A sliding vise frame wraps round the end cap of a workbench top. Its front is closed by a glued piece. Design the piece that closes its back, 1,500 a year.

Heights are down from the working face. The two jaws to be joined are 100 and 45 mm thick along the travel and 218 apart. Their undersides are level at 105, and both may be notched and drilled to suit. The slab above you ends at 60. The end cap, 55 thick, stands between the jaws with its underside at 92. It can be grooved for you, and a block screwed below will close the groove. The frame moves 142.

The frame goes on from the front, with the cap already in place, and must come off again for repair. When the vise is tightened hard, your piece is pushed endwise with 2.5 kN. Humidity changes over the year.

Because the frame encloses the cap, its back can only be closed after the frame is on the bench. The runner is therefore screwed on from below and not glued.

It is a beech bar, 40 wide and 363 long. Between the jaws it is 30 high, which puts its top 75 below the working face, 15 clear of the slab. At the ends it is cut to 20 and lies in notches, flush with the jaws' undersides.

The steps form shoulders, 40 × 10 mm, that bear on both jaws. They take the 2.5 kN at 6.3 MPa, so the screws don't carry the push of clamping.

Two 5 mm screws hold the thick jaw and one the thin jaw, in 5.5 mm countersunk holes. The middle part slides in the cap's groove and guides the back of the frame. The bar is planed, routed and drilled.

CAD program (CadQuery, mm):

```python
"""Back runner. Its shoulders bear on both jaws.

z runs up from its underside, which lies 105 below the working face;
y runs along the travel, from its end in the thick jaw.
"""

import cadquery as cq

LENGTH = 1370
CAP_T = 55
FRONT_L = 950
JAW_Y = CAP_T + FRONT_L
REAR_JAW_T = 45
AJAR = 2
MOVING_JAW_T = 100
RUNNER_W = 40
RUNNER_T = 30
RUNNER_LAP = 20
RUNNER_SCREW_YS = (30, 75, 338)
VISE_Y, REAR_JAW_Y = JAW_Y + AJAR, LENGTH - REAR_JAW_T

runner = (
    cq.Workplane("YZ")
    .polyline(
        [
            (0, 0),
            (LENGTH - VISE_Y, 0),
            (LENGTH - VISE_Y, RUNNER_LAP),
            (REAR_JAW_Y - VISE_Y, RUNNER_LAP),
            (REAR_JAW_Y - VISE_Y, RUNNER_T),
            (MOVING_JAW_T, RUNNER_T),
            (MOVING_JAW_T, RUNNER_LAP),
            (0, RUNNER_LAP),
        ]
    )
    .close()
    .extrude(RUNNER_W)
    # The underside's workplane has its y axis along -Y
    .faces("<Z")
    .workplane(origin=(0, 0, 0))
    .pushPoints([(RUNNER_W / 2, -y) for y in RUNNER_SCREW_YS])
    .cskHole(5.5, 10, 90)
)

result = runner
```
